A telescopic shaft turns a robot's tool while it lengthens and shortens at up to about 5 m/s. Inside its tube, three equal rails, 120 degrees apart, pass the torque to a plastic slider. This is one of them.

- Tube: bore 34.9 mm, wall 1.6, length 492. A plug fills the top 10 mm.
- The tube's wall has a row of 2.9 mm holes for each rail, at 28, 84, then every 61 to 450, and 487 mm below its top.
- Slider: acetal, 80 mm long, 34.4 across. Its slots are 8.08 wide, with their floors 10.5 mm from the axis. It must bear on the slots' sides only. With the shaft at its longest, only the slider's top 19 mm is still in the tube, and the slots are flared over the first 3 mm of that.
- Peak torque 31 N m, shared by the three.
- The tube's lower end is open, so water can get in.
- 900 a year.

The section is the same from end to end, so I extrude it in 6063, but not to its final width: extrusions of this size vary by about ±0.15 mm, and the slot leaves only 0.08. It comes 9 mm wide, is cut and drilled, and has both flanks milled to between 7.93 and 7.96 mm. Hard anodising, 0.04 mm thick, gives the plastic a smooth, hard face to run on. Half of it grows outward, which brings the width to between 7.97 and 8 mm.

The rail is 8 mm wide, 0.08 less than the slot. Its inner face lies 11 mm from the axis, so the slot's floor stays 0.5 mm clear. Its back is rounded to 17.4 mm radius and lies in the tube's bore with 0.05 mm left for adhesive.

At 14 mm mean radius each rail takes 31 / (3 × 0.014) = 738 N. Spread over about 80 × 5.7 mm of flank, that is 1.6 MPa. With the shaft at its longest only 16 mm of the slider bears, and it is 738 / (16 × 5.7) = 8.1 MPa. Acetal stands both in short peaks.

Wear goes by pressure times speed, and dry acetal stands only about 0.1 MPa m/s for long. At a mean sliding speed of 1 m/s, that allows a mean torque of about 2 N m. Whether the robot's working cycle stays below this is still to be checked.

It is 482 mm long, from the plug to the tube's end. Nine M2.5 threads match the tube's holes, so screws back up the bond.

CAD program (FreeCAD, mm):

```python
"""Guide rail."""

import math
import FreeCAD as App
import Part
from FreeCAD import Vector

SHAFT_D = 38.1
SHAFT_WALL = 1.6
SHAFT_L = 492
SHAFT_BORE = SHAFT_D - 2 * SHAFT_WALL
PLUG_L = 10
RAIL_W = 8
RAIL_R = 11
RAIL_BOND, RAIL_L = 0.05, SHAFT_L - PLUG_L
RAIL_SCREWS = [28] + [84 + 61 * k for k in range(7)] + [SHAFT_L - 5]  # down from the tube's top

RAIL_BACK = SHAFT_BORE / 2 - RAIL_BOND

y = RAIL_W / 2
x = math.sqrt(RAIL_BACK**2 - y**2)
a = Vector(RAIL_R, -y, -PLUG_L)
b = Vector(x, -y, -PLUG_L)
c = Vector(x, y, -PLUG_L)
d = Vector(RAIL_R, y, -PLUG_L)
profile = Part.Wire([
    Part.LineSegment(a, b).toShape(),
    Part.Arc(b, Vector(RAIL_BACK, 0, -PLUG_L), c).toShape(),
    Part.LineSegment(c, d).toShape(),
    Part.LineSegment(d, a).toShape(),
])
rail = Part.Face(profile).extrude(Vector(0, 0, -RAIL_L))
for z in RAIL_SCREWS:
    rail = rail.cut(Part.makeCylinder(2.5 / 2, SHAFT_D, Vector(0, 0, -z), Vector(1, 0, 0)))

result = rail
Part.show(result)
```
